A patch cord has two identical 2.0 mm round legs, and the technician must tell them apart. Design a small tag that carries a number and goes on one leg. The cord is already finished with plugs at both ends when the tag is fitted, so it has to go on from the side, by thumb, without tools.

It must stay on when the cord is handled, but must not squeeze the jacket, because pressure on the fibre costs light. It may slide along the leg. Take the leg's axis as the datum; nothing else is near enough to limit the size, but it should not snag when cords are drawn past each other. Indoors, -20 to +70 °C. Three go on each cord, 300,000 a year in all.

A C-shaped clip goes on from the side and needs no second piece. I mould it in acetal, which springs back after opening. The section is the same over its whole 4.0 mm length, so the mould is a plain straight pull.

The bore is 2.0 mm, the size of the jacket, so the leg lies in it without pressure. Below it the opening narrows to 1.7 mm. The leg has to force its way past that 0.3 mm, and the same step keeps it in. Two legs 0.9 mm thick flare to a 2.8 mm mouth, which finds the cord by feel.

Outside, the clip is 4.6 mm wide and 5.3 high with a round back, and the ends of the legs are rounded against snagging. The two flat sides, about 3 x 4 mm, take the printed number.

CAD program (CadQuery, mm):

```python
"""Leg marker."""

import cadquery as cq

JACKET_D = 2.0
MARKER_W, MARKER_LEG, MARKER_L, MARKER_WALL = 4.6, 3.0, 4.0, 0.9
MARKER_NECK = 1.7  # snaps over the jacket, which then lies unsqueezed in the bore

r, neck, mouth = MARKER_W / 2, MARKER_NECK / 2, MARKER_W / 2 - MARKER_WALL

opening = (
    cq.Workplane("XY")
    .polyline([(neck, 0), (-neck, 0), (-neck, -JACKET_D / 2), (-mouth, -JACKET_D), (-mouth, -MARKER_LEG),
               (mouth, -MARKER_LEG), (mouth, -JACKET_D), (neck, -JACKET_D / 2)])
    .close()
    .extrude(MARKER_L)
)

marker = (
    cq.Workplane("XY")
    .moveTo(-r, -MARKER_LEG)
    .lineTo(r, -MARKER_LEG)
    .lineTo(r, 0)
    .threePointArc((0, r), (-r, 0))
    .close()
    .extrude(MARKER_L)
    .cut(cq.Workplane("XY").circle(JACKET_D / 2).extrude(MARKER_L))
    .cut(opening)
    .edges("|Z")
    .edges("<Y")
    .fillet(MARKER_WALL / 3)
)

result = marker
```
